The removable rear half of a robot's oval head; with it off, the plugs inside can be reached. Datum: the head's centre, on its tilt axis; y to the rear, z up.

- It joins the face at y -22 and continues its surface: an ellipse with half axes of 114 and 77 there, 115 and 78 at y 0. The back may reach y 95.
- The face has a lip, half axes 110.6 and 74.1, that sticks 4 into this part.
- M3 inserts in the face at x ±84, z ±27, level with the joint.
- A neck 78 across comes up from below, and inside the head it widens to a dome of radius 70 round the datum, cut off at z -41. The head tilts 25 degrees up and 15 down round it, and mustn't touch.
- An aerial 18 across with a 6 mm stem stands on the crown at x 0, y 0.
- White, light, indoors; 30 a year.

A closed, doubly curved shell with deep screw bosses would need a costly mould, so this is printed in nylon powder, filled and painted. The wall is 2.5, which keeps the weight on the tilt axis low. The oval closes at y 86.

The lip on the face lies 0.6 to 0.7 inside the wall, so it guides the back on but doesn't centre it. The four screws place it as well as clamp it: their 3.4 holes leave 0.2 each way. They go in from behind through bosses 10 across that run from the joint to the back skin. Each has a 6.6 bore for the head and the key, down to a floor 4 thick. The screw heads lie deep inside, and their short screws still reach the inserts.

The opening for the neck is 85 wide, 3.5 clear on each side, and runs back to y 70. When the head looks up 25 degrees, that rear edge swings in toward the neck and still passes it by about 4. The skin round the opening stays over 80 from the datum, so it clears the neck's dome by more than 10. Its corners are rounded to 38. On the crown, a flat seat 18.4 across and a 6.2 hole take the aerial.

The part in CadQuery (millimetres):

```python
"""Head back."""

from math import cos, radians, sin
import cadquery as cq

HEAD_HALF, HEAD_HIGH, HEAD_FRONT, HEAD_WALL = 115, 78, 90, 2.5
HEAD_REAR, HEAD_SPLIT, HEAD_OPENING = 86, -22, (85, -71, 70)  # opening: width, front, rear
HEAD_TURNS = (3, 11, 19, 28, 37, 47, 58, 69, 79, 86, 90)  # degrees round its profile at which the sections lie
NUB_D = 18
CLEAR = {2: 2.4, 3: 3.4, 4: 4.5, 5: 5.5, 6: 6.6, 8: 9}  # clearance holes

NUB = cq.Plane(origin=(0, 0, HEAD_HIGH - 0.6), xDir=(1, 0, 0), normal=(0, 0, 1))
HEAD_SCREWS = cq.Plane(origin=(0, HEAD_SPLIT + 4, 0), xDir=(1, 0, 0), normal=(0, 1, 0))
SCREW_POINTS = [(i * 168 / 2, j * 54 / 2) for i in (-1, 1) for j in (-1, 1)]


def rod(plane, points, d, top, bottom):
    """A boss of diameter d at each point, along the plane's z axis."""
    return cq.Workplane(plane).workplane(offset=bottom).pushPoints(points).circle(d / 2).extrude(top - bottom)


def head_body(inset=0):
    """An oval seen from the front, fuller at the face than at the back."""
    rows = [
        (depth * cos(radians(t)) ** (2 / power), sin(radians(t)))
        for depth, power, turns in (
            (inset - HEAD_FRONT, 2.8, HEAD_TURNS),
            (HEAD_REAR - inset, 2.3, HEAD_TURNS[-2::-1]),
        )
        for t in turns
    ]
    sections = [
        cq.Wire.makeEllipse(
            share * (HEAD_HALF - inset),
            share * (HEAD_HIGH - inset),
            cq.Vector(0, y, 0),
            cq.Vector(0, -1, 0),
            cq.Vector(1, 0, 0),
        )
        for y, share in rows
    ]
    return cq.Workplane(obj=cq.Solid.makeLoft(sections))


def head_opening(top, bottom):
    width, front, rear = HEAD_OPENING
    return (
        cq.Workplane("XY", origin=(0, front, bottom))
        .box(width, rear - front, top - bottom, centered=(True, False, False))
        .edges("|Z").edges("<Y").fillet(18)
        .edges("|Z").edges(">Y").fillet(38)
    )


room = head_body(HEAD_WALL).cut(rod(HEAD_SCREWS, SCREW_POINTS, 10, 100, -6))
rear_half = cq.Workplane("XY", origin=(0, HEAD_SPLIT, 0)).box(300, 150, 200, centered=(True, False, True))

back = (
    head_body()
    .intersect(rear_half)
    .cut(room)
    .cut(head_opening(-30, -HEAD_HIGH - 1))
    .cut(rod(HEAD_SCREWS, SCREW_POINTS, 6.6, 100, 0))
    .cut(rod(HEAD_SCREWS, SCREW_POINTS, CLEAR[3], 0, -4))
    .cut(rod(NUB, [(0, 0)], NUB_D + 0.4, 2, 0))
    .cut(rod(NUB, [(0, 0)], 6.2, 0, -4))
)

result = back
```
